A welding robot turns on its base by a servo motor that stands beside the axis, and this part takes the motor's torque to the large gear on that axis. Measured from the motor's flange face, the shaft is 22 mm across and 42 mm long, with a 6 mm wide key whose top lies 13.4 mm from the shaft's axis. The large gear has 93 teeth of module 1.5 and 20°, thinned by 0.06 mm; it lies from 28 to 42 mm, with its axis 88.5 mm from the motor's. Beyond the shaft's end, at 44 mm, lies the flat end face of the axis's reducer, which the part must not touch. The mesh should have 0.12 mm of play. The part goes in on the motor through a 50 mm round hole, runs in grease at up to 3000 rpm, and reverses all day with peaks of 14 N m. We need 300 a year.

The centre distance fixes the teeth: 2 × 88.5 / 1.5 − 93 = 25. The pitch diameter is 37.5 mm and the tips are at 40.5 mm, which pass the 50 mm hole. At 14 N m the teeth carry 14 / 0.01875 = 750 N, or about 105 MPa in bending over the gear's 14 mm. That is modest, but these few teeth mesh 3.7 times as often as the gear's, so wear decides. I hob them in 16MnCr5, case-harden them and grind the bore afterwards to 22.02 mm.

The teeth are 16 mm wide, 1 mm over the gear at each side, and thinned by 0.06 mm for the other half of the play. A 33 mm hub brings the length to 28 mm. It is smaller than the 33.75 mm root circle, so the hob runs out over it. The broached keyway leaves nearly 3 mm of steel under the teeth. An M5 set screw in the hub, a quarter turn from the key, stops the pinion creeping along the shaft.

The model, in CadQuery:

```python
"""Pinion. Its toothed end is on z = 0, 43 mm from the motor's flange face; z runs toward the motor."""

import math
import cadquery as cq

MODULE = 1.5
PINION_TEETH = 25
PINION_W = 16
BACKLASH = 0.06
PINION_BORE, PINION_HUB, PINION_LONG = 22.02, 33, 28
LEAD = 0.5  # lead-in of the bore
SHAFT, KEY = 22, 6
KEYWAY = SHAFT / 2 + 0.4 * KEY + 0.4  # from the axis to the floor of a hub's keyway, DIN 6885
PINION_SCREW = 5


def polar(r, angle):
    return r * math.cos(math.radians(angle)), r * math.sin(math.radians(angle))


def spur_outline(teeth):
    """Involute teeth of 20 degrees, one on +x."""
    pitch, pressure = MODULE * teeth / 2, math.radians(20)
    base, root, tip = pitch * math.cos(pressure), pitch - 1.25 * MODULE, pitch + MODULE

    def involute(r):
        a = math.acos(min(1, base / r))
        return math.tan(a) - a

    def half(r):
        return math.degrees((math.pi * MODULE / 2 - BACKLASH) / (2 * pitch) + involute(pitch) - involute(r))

    foot = max(base, root + 0.3 * MODULE)
    gap = half(foot) + math.degrees(0.15 * MODULE / root)
    radii = (foot, (foot + tip) / 2, tip)
    outline = cq.Workplane("XY")
    for k in range(teeth):
        mid = 360 * k / teeth
        a0, a1, a2 = [polar(r, mid - half(r)) for r in radii]
        b0, b1, b2 = [polar(r, mid + half(r)) for r in radii]
        start = polar(root, mid - gap)
        outline = outline.lineTo(*start) if k else outline.moveTo(*start)
        outline = (
            outline.lineTo(*a0)
            .threePointArc(a1, a2)
            .lineTo(*b2)
            .threePointArc(b1, b0)
            .lineTo(*polar(root, mid + gap))
        )
    return outline.close()


hub = cq.Workplane("XY", origin=(0, 0, PINION_W)).circle(PINION_HUB / 2).extrude(PINION_LONG - PINION_W)
keyway = cq.Workplane("XY").box(KEYWAY, KEY, PINION_LONG, centered=(False, True, False))
screw_hole = (
    cq.Workplane("XZ", origin=(0, 0, (PINION_W + PINION_LONG) / 2))
    .circle(PINION_SCREW / 2)
    .extrude(-PINION_HUB)
)

pinion = (
    spur_outline(PINION_TEETH)
    .extrude(PINION_W)
    .union(hub)
    .faces(">Z")
    .workplane()
    .hole(PINION_BORE)
    .faces(">Z")
    .edges(cq.selectors.RadiusNthSelector(0))
    .chamfer(LEAD)
    .cut(keyway)
    .cut(screw_hole)
)

result = pinion
```
